- One of two doors that close the nose of a truck's cabin and give access to its drive.
- Datum: the middle of the nose, at the door's lower edge.
- The nose face is flat to 380 from the middle, then the cabin's corner runs back at 45°.
- Hinge axis, upright: 312 back, 688 out. Barrels of 20 diameter and 120 length, middles at 137 and 440 up. Opening angle 170°.
- The other door meets this one in the middle. One M10 screw there, 547.5 up, with a 22 mm flange, holds both shut.
- The hood's edge is 560 up.
- A pane of 280 × 280 × 4 lies behind the door, its middle 160 out and 298 up, with four holes on 258 × 258 for M6 screws.
- Knocks, some rain; 12 a year.

Nose and corner are two flats at 45°, so the door is one sheet with a single bend, inner radius 8. I take 6 mm S235: an M6 thread for the pane gets six turns in it, the edge is stout enough to weld the hinge barrels to, and knocks do not dent it easily. It weighs about 18 kg.

The sheet is 558 high and stops 2 mm below the hood and 2 mm short of the middle. At the hinge it ends 10.1 from the axis, just clear of the barrel.

The window is 235 square with corners of 10, so the pane overlaps it by 22.5 all round. The inner edge has one side of a 12 mm hole. The other side is in the second door, and the screw's flange clamps both edges. The corner flat carries nine upright slots, 100 × 13.

CAD program (build123d, mm):

```python
"""Near door."""

import math
from build123d import *

FLOOR_GAP = 30
BODY_TOP = 590  # seam between lower body and hood
CABIN_HALF = 690
NOSE_HALF = 380
CORNER = CABIN_HALF - NOSE_HALF  # front corners, at 45 degrees
SIDES = (-1, 1)  # near, far
HEAVY = 25
DOOR_T, DOOR_BEND = 6, 8
DOOR_GAP = 2
HINGE_D = 20
HINGE_ROOM = HINGE_D / 2 + 0.1  # from the axis to the plates' edges
WINDOW, WINDOW_Y, WINDOW_Z, WINDOW_R = 235, 160, 328, 10
PANE_SCREWS = 258
SLOTS, SLOT_PITCH, SLOT_W, SLOT_H, SLOT_Z = 9, 29, 13, 100, 215
DOOR_SCREW_Z = BODY_TOP - HEAVY / 2


def facing(x, y, z, normal):
    """A place on an upright face: its Z points along the normal, its Y up."""
    return Plane(origin=(x, y, z), x_dir=Vector(0, 0, 1).cross(Vector(normal)), z_dir=normal).location


def crosswise(x, y, z):
    return facing(x, y, z, (-1, 0, 0))


def on_corner(side, along, z):
    """On a front corner panel, so far from its rear edge."""
    run = along / math.sqrt(2)
    return facing(CORNER - run, side * (CABIN_HALF - run), z, (-1, side, 0))


def corners_of(size):
    return [(a * size[0] / 2, b * size[1] / 2) for a in SIDES for b in SIDES]


def folded(line, thickness, radius):
    """The section of a bent sheet: one face follows the line, the metal lies to its left."""
    points = [Vector(*point) for point in line]
    lefts = [Vector(0, 0, 1).cross(b - a).normalized() for a, b in zip(points, points[1:])]
    mitres = [lefts[0], *((a + b) / (1 + a.dot(b)) for a, b in zip(lefts, lefts[1:])), lefts[-1]]
    others = [point + mitre * thickness for point, mitre in zip(points, mitres)]
    with BuildSketch() as section:
        Polygon(*points, *reversed(others), align=None)
        for k in range(1, len(points) - 1):
            outer, inner = (points[k], others[k]) if lefts[k - 1].cross(lefts[k]).Z > 0 else (others[k], points[k])
            fillet(section.vertices().sort_by_distance(inner)[0], radius)
            fillet(section.vertices().sort_by_distance(outer)[0], radius + thickness)
    return section.sketch


run = HINGE_ROOM / math.sqrt(2)
with BuildPart() as door:
    with BuildSketch():
        add(folded([(0, -DOOR_GAP), (0, -NOSE_HALF), (CORNER - run, run - CABIN_HALF)], DOOR_T, DOOR_BEND))
    extrude(amount=BODY_TOP - DOOR_GAP - FLOOR_GAP, dir=(0, 0, 1))
    with BuildSketch(Plane(crosswise(0, -WINDOW_Y, WINDOW_Z - FLOOR_GAP))):
        RectangleRounded(WINDOW, WINDOW, WINDOW_R)
        with Locations(*corners_of((PANE_SCREWS, PANE_SCREWS))):
            Circle(6 / 2)
    with BuildSketch(Plane(crosswise(0, 0, DOOR_SCREW_Z - FLOOR_GAP))):
        Circle(12 / 2)  # half a hole for the door screw
    with BuildSketch(Plane(on_corner(-1, CORNER / math.sqrt(2), SLOT_Z - FLOOR_GAP))):
        with GridLocations(SLOT_PITCH, 0, SLOTS, 1):
            SlotOverall(SLOT_H, SLOT_W, rotation=90)
    extrude(amount=-DOOR_T, mode=Mode.SUBTRACT)

result = door.part
```
